One piece holds a rotor's drive and joins it to a quadcopter's arm; 400,000 a year. Datum: rotor axis at the floor, x outward.

Bearings, 3 x 6 x 2: lower face of one at z = 11.5, upper face of the other at 32.3. Motor, 8.5 x 20, shaft down, face at x = -9.9, z = 12.5. Below run a 16.6 mm gear and a 4.3 mm pinion, z = 6.5 to 11.4; a cover closes them at z = 7, screwed at (-9.6, ±6.2). A guard collar gripping at 8.51 mm rests at z = 17.2. A cap meets you at z = 22.5, its screw at x = -26.3.

The arm, 10.6 wide, starts at x = -30.9, with its ceiling at z = 26.2. Inside, at z = 19.7, are a screw at x = -34.4, a 2 mm peg at -40.2 and a through screw at -45.9, where the upper shell lands at 21.3. All screws are thread-forming, 1.4 x 6; their heads bear at z = 5.5 in the cover, 26 in the cap and 18.7 in the arm. Two 0.7 mm leads pass. Landing load: 20 N up at the axis.

Gear centres, bearing seats and the joint to the arm all depend on each other, so I put them in one ABS moulding. The mould parts on the middle plane, with one slide from above and one from below for the bores.

The tower is 8.6 mm across, with 5.96 mm bearing seats at both ends; the narrower bore between them forms their shoulders. Four slots on its outer side thin the heavy wall. The motor's sleeve has an 8.54 mm bore with three ribs at 8.41, which the can crushes, so moulding scatter does not loosen it. Windows in its flanks show the can.

The landing load makes 20 x 34.4 = 690 N·mm at the outer arm screw. An I-beam takes it: 6.4 mm high, with a lower flange 5.2 x 1.6 and a web about 2.2 thick that runs on to the sleeve. The leads pass beside the web. A hexagonal hole, 1.91 across its flats, grips the peg until the screws are in.

The model, in build123d:

```python
"""Motor carrier."""

import math
from build123d import *

ROTOR_SPACING = 130
ROTOR_XY = ROTOR_SPACING / 2
ROTOR_RADIUS = ROTOR_XY * math.sqrt(2)
DRAFT = 1
BOSS_DRAFT = 0.6
WALL, THIN_WALL = 1.1, 1.0
SCREW_LENGTH = 6
PILOT_D = 1.1
CLEAR_D = 1.6
TIP_ROOM = 0.6
BOSS_D = 3.4
PRESS, SLIP = 0.04, 0.1
SEAM = 22.5  # where the shells meet
ARM_END, ARM_HALF, ARM_HIGH, ARM_FULL = 61, 5.3, 4.8, 2.3
POD_SCREW_R, POD_PEG_R, ARM_SCREW_R = 57.5, 51.7, 46  # from the middle, along each arm
POD_PEG_D = 2
BEAM_Z, BEAM_WIDTH, BEAM_FLANGE, BEAM_CHAMFER, BEAM_WEB, BEAM_BOSS_D = 19.7, 5.2, 1.6, 0.7, 2.2, 4.8  # each pod's beam, inside its arm
MODULE = 0.3
PINION_TEETH = 12
GEAR_TEETH = 54
MOTOR_X = -MODULE * (PINION_TEETH + GEAR_TEETH) / 2
MOTOR_D = 8.5
MOTOR_Z = 12.5
BEARING_D = 6
BEARING_WIDTH = 2
CASE_R, CASE_NOSE_R, CASE_Z, DECK_UNDER, DECK_TOP = 11.5, 7.3, 7, 11.5, 12.9
DECK_WINDOWS, DECK_WINDOW_R, DECK_WINDOW_ARC = (0, 56, -56, 112, -112), (5.8, 9.4), 36
COVER_SEAT_Z = 5.5
COVER_SCREWS = [(-9.6, 6.2), (-9.6, -6.2)]
TOWER_D, TOWER_BORE, TOWER_TOP = 8.6, 4.8, 32.3
SLOT_COUNT, SLOT_Z, SLOT_PITCH, SLOT_HIGH, SLOT_FLOOR_R, SLOT_X = 4, 16, 4, 1.6, 3.4, 1.2
SLEEVE_R, MOTOR_WINDOW = 5.5, (-11.5, 17.3, 3.4, 7)
FLANK_RIB_X, FLANK_RIB_HALF = -6.95, 5.9  # it runs up both flanks of sleeve and cap
SLEEVE_BORE, CRUSH_RIBS, CRUSH_D, CRUSH = MOTOR_D + 0.04, (60, 180, 300), 1, 0.09
POD_END = ARM_END - ROTOR_RADIUS
POD_SCREW_X, POD_PEG_X, ARM_SCREW_X = (r - ROTOR_RADIUS for r in (POD_SCREW_R, POD_PEG_R, ARM_SCREW_R))
BEAM_END, BEAM_TOP, BEAM_CROWN, BULKHEAD = ARM_SCREW_X - BEAM_WIDTH / 2, SEAM + ARM_HIGH - WALL - SLIP, (5, 2.2), 1.6
BRACKET = [(-26, 18.4), (-19.3, 16.3), (-16.4, 10)]
CAP_TOP = 34.9
CAP_SCREW_X = -26.3
CAP_SEAT_Z = 26
COLLAR_SEAT_Z = 17.2
UP = (Align.CENTER, Align.CENTER, Align.MIN)


def level(z):
    return Plane.XY.offset(z)


def pin(x, y, z0, z1, d, draft=BOSS_DRAFT):
    """A round post that is d across at z0 and narrows toward z1 (widens with a negative draft)."""
    high = abs(z1 - z0)
    return Solid.make_cone(d / 2, d / 2 - high * math.tan(math.radians(draft)), high, Plane((x, y, z0), z_dir=(0, 0, z1 - z0))) if draft else \
        Solid.make_cylinder(d / 2, high, Plane((x, y, z0), z_dir=(0, 0, z1 - z0)))


def rib(x, y, z0, z1, length, width, draft=BOSS_DRAFT):
    """A block that is length by width at z0 and narrows toward z1 (widens with a negative draft)."""
    less = 2 * abs(z1 - z0) * math.tan(math.radians(draft))
    rims = [Wire.make_rect(length - k, width - k, Plane((x, y, z))) for z, k in ((z0, 0), (z1, less))]
    return Solid.make_loft(rims, ruled=True)


def arch(a, b, top, side, wall, full, ridge=0.5):
    """Half a section, standing on the seam between the plan points a and b. full: 2 is an ellipse, 3 nearly square."""
    base = SEAM - side * (0.5 + wall / 2)
    a, b, rise = Vector(*a, base), Vector(*b, base), Vector(0, 0, top - base)
    middle = a + (b - a) * ridge
    lean = [(middle - foot).normalized() * min(rise.length * math.tan(math.radians(2 * DRAFT)), (middle - foot).length / 4) for foot in (a, b)]
    points = []
    for k in range(13):
        out, up = abs(math.cos(k * math.pi / 12)), abs(math.sin(k * math.pi / 12))
        size = (out ** full + up ** full) ** (-1 / full)
        points.append(middle + ((a, b)[k > 6] - middle + lean[k > 6] * up * size) * out * size + rise * up * size)
    ways = [(rise + lean[0]) * (math.pi / 12), (rise + lean[1]) * (-math.pi / 12)]
    return Wire([Edge.make_spline(points, ways, parameters=list(range(13)), scale=False), Edge.make_line(b, a)])


def half_of(solid, side, wall):
    """What lies above (1) or below (-1) the seam; a room reaches a little past it."""
    return solid.split(level(SEAM - side * wall / 3), Keep.TOP if side > 0 else Keep.BOTTOM)


def pod_arm(side, x0, x1, wall=0):
    """Half of the arm's section, carried on along the pod."""
    section = arch((x0, ARM_HALF - wall), (x0, wall - ARM_HALF), SEAM + side * (ARM_HIGH - wall), side, wall, ARM_FULL)
    return half_of(Solid.extrude(Face(section), (x1 - x0, 0, 0)), side, wall)


def case_outline(inset=0):
    """The gear case in plan: round the main gear, drawn out round the pinion."""
    slant = math.acos((CASE_R - CASE_NOSE_R) / MOTOR_X)
    big, small = CASE_R - inset, CASE_NOSE_R - inset
    a = [(big * math.cos(slant), s * big * math.sin(slant)) for s in (1, -1)]
    b = [(MOTOR_X + small * math.cos(slant), s * small * math.sin(slant)) for s in (1, -1)]
    with BuildSketch() as outline:
        with BuildLine():
            ThreePointArc(a[0], (big, 0), a[1])
            Line(a[1], b[1])
            ThreePointArc(b[1], (MOTOR_X - small, 0), b[0])
            Line(b[0], a[0])
        make_face()
    return outline.sketch


def case_block(inset, z0, z1, draft):
    """The gear case's outline, smaller by inset at z0 and narrowing toward z1."""
    less = abs(z1 - z0) * math.tan(math.radians(draft))
    return Solid.make_loft([(Pos(0, 0, z) * case_outline(k)).wire() for z, k in ((z0, inset), (z1, inset + less))], ruled=True)


def deck_windows():
    """The windows over the main gear, as the posts that form them."""
    with BuildPart() as posts:
        with BuildSketch(level(DECK_UNDER - 0.5)):
            for angle in DECK_WINDOWS:
                ends = [[Vector(r, 0).rotate(Axis.Z, angle + k * DECK_WINDOW_ARC / 2) for k in (-1, 0, 1)] for r in DECK_WINDOW_R]
                with BuildLine():
                    ThreePointArc(ends[0])
                    ThreePointArc(ends[1])
                    Line(ends[0][0], ends[1][0])
                    Line(ends[0][2], ends[1][2])
                make_face()
            fillet(vertices(), 0.7)
        extrude(amount=DECK_TOP - DECK_UNDER + 0.6)
    return posts.part


fall, floor = CASE_R * 2 * math.tan(math.radians(DRAFT)), SEAM - ARM_HIGH + 0.6
with BuildPart() as carrier:
    # gear case; its deck falls to both sides
    add(case_block(0, CASE_Z, DECK_TOP + 1, DRAFT))
    with BuildSketch(Plane.YZ):
        Polygon((-2 * CASE_R, 0), (2 * CASE_R, 0), (2 * CASE_R, DECK_TOP - fall), (0, DECK_TOP), (-2 * CASE_R, DECK_TOP - fall), align=None)
    extrude(amount=2 * CASE_R, both=True, mode=Mode.INTERSECT)
    chamfer([e for e in edges() if e.center().Z > DECK_UNDER and abs(e.center().Y) > 1], 0.6)
    # tower, motor sleeve, the web between them, and the half arm with its bracket
    add([pin(0, 0, DECK_UNDER, TOWER_TOP - 0.4, TOWER_D, 0), pin(0, 0, TOWER_TOP - 0.4, TOWER_TOP, TOWER_D, 30)])
    add(pin(MOTOR_X, 0, DECK_UNDER, SEAM, 2 * SLEEVE_R, 0))
    # the sleeve is open toward the tower above the seat of the guard's collar
    with Locations((FLANK_RIB_X + WALL / 2, 0, COLLAR_SEAT_Z)):
        Box(-FLANK_RIB_X - WALL / 2 - TOWER_D / 2 - 0.05, 2 * SLEEVE_R, SEAM - COLLAR_SEAT_Z, align=(Align.MIN, Align.CENTER, Align.MIN), mode=Mode.SUBTRACT)
    with Locations((MOTOR_X / 2, 0, DECK_UNDER)):
        Box(-MOTOR_X, 4.4, COLLAR_SEAT_Z - DECK_UNDER, align=UP)
    with Locations((FLANK_RIB_X, 0, DECK_UNDER)):
        Box(WALL, 2 * FLANK_RIB_HALF, SEAM - DECK_UNDER, align=UP)
    add(pod_arm(-1, POD_END, MOTOR_X))
    with BuildSketch(Plane.XZ):
        SlotArc(Edge.make_three_point_arc(*BRACKET), WALL)
    extrude(amount=2.6, both=True)
    with BuildSketch(Plane.XZ):
        with BuildLine():
            ThreePointArc(BRACKET)
            Polyline(BRACKET[2], (MOTOR_X - 4, BRACKET[2][1]), (MOTOR_X - 4, BEAM_Z), (BRACKET[0][0], BEAM_Z), BRACKET[0])
        make_face()
    extrude(amount=THIN_WALL / 2, both=True)
    # wire channel, with the boss for the cap's screw
    channel = pod_arm(-1, POD_END - 1, MOTOR_X, WALL).cut(pin(MOTOR_X, 0, 0, CAP_TOP, 2 * SLEEVE_R - 0.4, 0))
    add(channel, mode=Mode.SUBTRACT)
    add(pin(CAP_SCREW_X, 0, CAP_SEAT_Z - WALL, floor, BOSS_D, -BOSS_DRAFT))
    # an I-beam reaches into the arm and carries the landing load; its web runs on through a bulkhead to the sleeve
    add(pod_arm(-1, POD_END, POD_END + BULKHEAD))
    with BuildPart():
        with BuildSketch(level(BEAM_Z)):
            with Locations((BEAM_END, 0)):
                Rectangle(POD_END - BEAM_END, BEAM_WIDTH, align=(Align.MIN, Align.CENTER))
            fillet(vertices().group_by(Axis.X)[0], 2)
        extrude(amount=BEAM_FLANGE)
        chamfer(edges().group_by(Axis.Z)[0].sort_by(Axis.X)[:-1], BEAM_CHAMFER)
    with BuildPart():
        add(pod_arm(1, POD_PEG_X - BEAM_BOSS_D / 2 - 0.3, POD_END + BULKHEAD, WALL + SLIP).split(level(BEAM_TOP - BEAM_CROWN[1])))
        Box(-3 * POD_END, BEAM_CROWN[0], 2 * CAP_TOP, mode=Mode.INTERSECT)
    with BuildPart():
        with BuildSketch(Plane.XZ):
            start, under, shoulder, sleeve = ARM_SCREW_X + BOSS_D / 2 + 0.3, BEAM_Z + BEAM_FLANGE / 2, CAP_SEAT_Z - WALL - 0.2, MOTOR_X - SLEEVE_R + 0.5
            Polygon((start, under), (start + 0.2, SEAM + 1), (POD_PEG_X - BEAM_BOSS_D / 2, BEAM_TOP - 0.4), (POD_END + BULKHEAD, BEAM_TOP - 0.4), (POD_END + BULKHEAD + 0.2, shoulder),
                    (CAP_SCREW_X + 2, shoulder), (sleeve, BEAM_Z), (sleeve, floor), (POD_END + 0.3, floor), (POD_END + 0.3, under), align=None)
        extrude(amount=BEAM_WEB, both=True)
        add(rib(POD_END, 0, BEAM_TOP, CASE_Z, -2 * POD_END, BEAM_WEB - 0.1, -BOSS_DRAFT), mode=Mode.INTERSECT)
    add([pin(x, 0, z, BEAM_TOP - 1, BEAM_BOSS_D, 0) for x, z in ((POD_SCREW_X, BEAM_Z), (POD_PEG_X, BEAM_Z + BEAM_CHAMFER))])
    add([pin(POD_SCREW_X, 0, BEAM_Z, CAP_TOP, PILOT_D, -BOSS_DRAFT), pin(ARM_SCREW_X, 0, BEAM_Z, SEAM, CLEAR_D, 0)], mode=Mode.SUBTRACT)
    # the shell's round peg crushes the flats of a hexagonal hole
    with BuildSketch(level(BEAM_Z)):
        with Locations((POD_PEG_X, 0)):
            RegularPolygon((POD_PEG_D - CRUSH) / 2, 6, major_radius=False)
    extrude(amount=BEAM_TOP - BEAM_Z, mode=Mode.SUBTRACT)
    add(pin(CAP_SCREW_X, 0, CAP_SEAT_Z - WALL, CAP_SEAT_Z - SCREW_LENGTH - TIP_ROOM, PILOT_D), mode=Mode.SUBTRACT)
    # room for the gears, round the cover's two bosses
    add(case_block(WALL, CASE_Z, DECK_UNDER, DRAFT).cut(*[pin(x, y, CASE_Z, DECK_TOP, BOSS_D + 0.2, -BOSS_DRAFT) for x, y in COVER_SCREWS]), mode=Mode.SUBTRACT)
    add([pin(x, y, CASE_Z, COVER_SEAT_Z + SCREW_LENGTH + TIP_ROOM, PILOT_D) for x, y in COVER_SCREWS], mode=Mode.SUBTRACT)
    add(deck_windows(), mode=Mode.SUBTRACT)
    # bores: MR63 seats at both ends of the tower, and the 8520 motor's seat
    add(pin(0, 0, TOWER_TOP, DECK_UNDER, TOWER_BORE + 0.2), mode=Mode.SUBTRACT)
    for z, way in ((DECK_UNDER, 1), (TOWER_TOP, -1)):
        add([pin(0, 0, z, z + way * BEARING_WIDTH, BEARING_D - PRESS, 0), pin(0, 0, z, z + way * 0.35, BEARING_D + 0.6, 45)], mode=Mode.SUBTRACT)
    add([pin(MOTOR_X, 0, SEAM, MOTOR_Z, SLEEVE_BORE, 0), pin(MOTOR_X, 0, SEAM, SEAM - 0.6, SLEEVE_BORE + 0.4, 26), pin(MOTOR_X, 0, MOTOR_Z, CASE_Z, 4.6, 0)], mode=Mode.SUBTRACT)
    # three ribs that the motor crushes
    with BuildSketch(level(MOTOR_Z)):
        with Locations(*[Vector(MOTOR_X, 0) + Vector((MOTOR_D - CRUSH + CRUSH_D) / 2, 0).rotate(Axis.Z, angle) for angle in CRUSH_RIBS]):
            Circle(CRUSH_D / 2)
    extrude(amount=SEAM - MOTOR_Z - 1)
    # slots in the tower
    with BuildPart(mode=Mode.SUBTRACT):
        with BuildSketch(Plane.XZ):
            with Locations(*[(SLOT_FLOOR_R, SLOT_Z + k * SLOT_PITCH) for k in range(SLOT_COUNT)]):
                Polygon((0, -SLOT_HIGH / 2), (2, -SLOT_HIGH / 2 - 0.2), (2, SLOT_HIGH / 2 + 0.2), (0, SLOT_HIGH / 2), align=None)
        revolve(axis=Axis.Z)
        split(bisect_by=Plane.YZ.offset(SLOT_X))
    # windows that show the motor
    with BuildSketch(Plane.XZ):
        with Locations(MOTOR_WINDOW[:2]):
            RectangleRounded(*MOTOR_WINDOW[2:], 0.6)
    extrude(amount=SLEEVE_R, both=True, mode=Mode.SUBTRACT)

result = carrier.part
```
